- Side wall of a leak sump that hangs under the base of a wafer dryer; each sump has one left and one right. At 150 machines a year that makes 300.
- Datum: the sump's underside and its outer side plane.
- Above: the base's underside at 98 mm. It has a groove 6.55 mm wide and 1.7 mm deep, its middle 3.2 mm inside the outer plane. The groove is straight for 240 mm, centred on the wall, with round ends beyond.
- Below: a floor 6.35 mm thick, whose edge ends 4.85 mm inside the outer plane.
- Front and back walls: rebates 6.35 mm wide, with 288.3 mm between their floors.
- All neighbours are polypropylene.
- If the drain blocks, water can stand up to 92 mm deep: 1,000 × 9.81 × 0.092 = 900 Pa at the floor. No joint may leak.

A leak-tight box of polypropylene panels calls for welded seams, so the wall is polypropylene, routed from 6.35 mm sheet. At 900 Pa the water hardly loads it. What matters is that each edge sits in place while it is welded.

- **Length:** 288.3 mm, which reaches the floors of the rebates in the front and back walls.
- **Lower edge:** a rebate 6.35 mm wide and 1.5 mm deep in the inner face takes the floor's edge.
- **Upper edge:** a tongue stands 1.5 mm above the 98 mm wall and enters the base's groove. It is 6 mm thick, measured from the wall's inner face, and has 0.1 mm of play inside, 0.45 mm outside and 0.2 mm above, so the wall's shoulders meet the base before the tongue bottoms. A tongue as thick as the sheet would fit only at nominal thickness: commercial sheet can be about 0.3 mm thicker, and a tongue of 6.65 mm won't enter the 6.55 mm groove. The floor and the rebates in the front and back walls hold the wall by its inner face, so the extra 0.3 mm stands outward, where the groove reaches only 0.1 mm past the outer plane. So the tongue's outer face is routed back on every wall, by 0.35 mm on nominal sheet and by 0.65 mm on sheet of 6.65 mm, and the play stays the same. The wider play outside does no harm, as the inner face sets the wall's place.
- **Tongue's ends:** it stops 120 mm either side of the middle, where the groove's round ends begin, so its square corners fit. A 10 mm ramp leads up at each end.

The part in OpenSCAD (millimetres):

```openscad
// Sump side. The origin is the middle of its inner face; y points up and z outward.
// The sump's underside is y = -49, and its outer side plane z = 6.35.

$fn = 96;

SHEET = 6.35;
DECK_Z = 580;
TONGUE = 1.5;
TONGUE_RAMP = 10;
TONGUE_T = 6;  // from the inner face, so that thick sheet enters the groove too
LET_IN = SHEET - TONGUE;  // what a rebate leaves of a wall
SUMP_TONGUE = 240;
SUMP_DEPTH = 298;
SUMP_Z = 482;
SUMP_H = DECK_Z - SUMP_Z;
eps = 0.01;

// A stretch of a panel's edge: how far it stands out, and where along the edge.
function tongue(start, end) = [
    [0, end],
    [TONGUE, end - TONGUE_RAMP],
    [TONGUE, start + TONGUE_RAMP],
    [0, start]
];

module sump_side() {
    width = SUMP_DEPTH - 2 * LET_IN;

    difference() {
        linear_extrude(SHEET)
            polygon([
                [-width / 2, SUMP_H / 2],
                [-width / 2, -SUMP_H / 2],
                [width / 2, -SUMP_H / 2],
                [width / 2, SUMP_H / 2],
                for (p = tongue(-SUMP_TONGUE / 2, SUMP_TONGUE / 2))
                    [p[1], SUMP_H / 2 + p[0]]
            ]);

        // rebate along the low edge, in the face z = 0
        translate([-width / 2 - eps, -SUMP_H / 2 - eps, -eps])
            cube([width + 2 * eps, SHEET + eps, TONGUE + eps]);

        // the tongue's outer face, routed back to its thickness
        translate([-width / 2 - eps, SUMP_H / 2, TONGUE_T])
            cube([width + 2 * eps, TONGUE + eps, SHEET - TONGUE_T + eps]);
    }
}

sump_side();
```
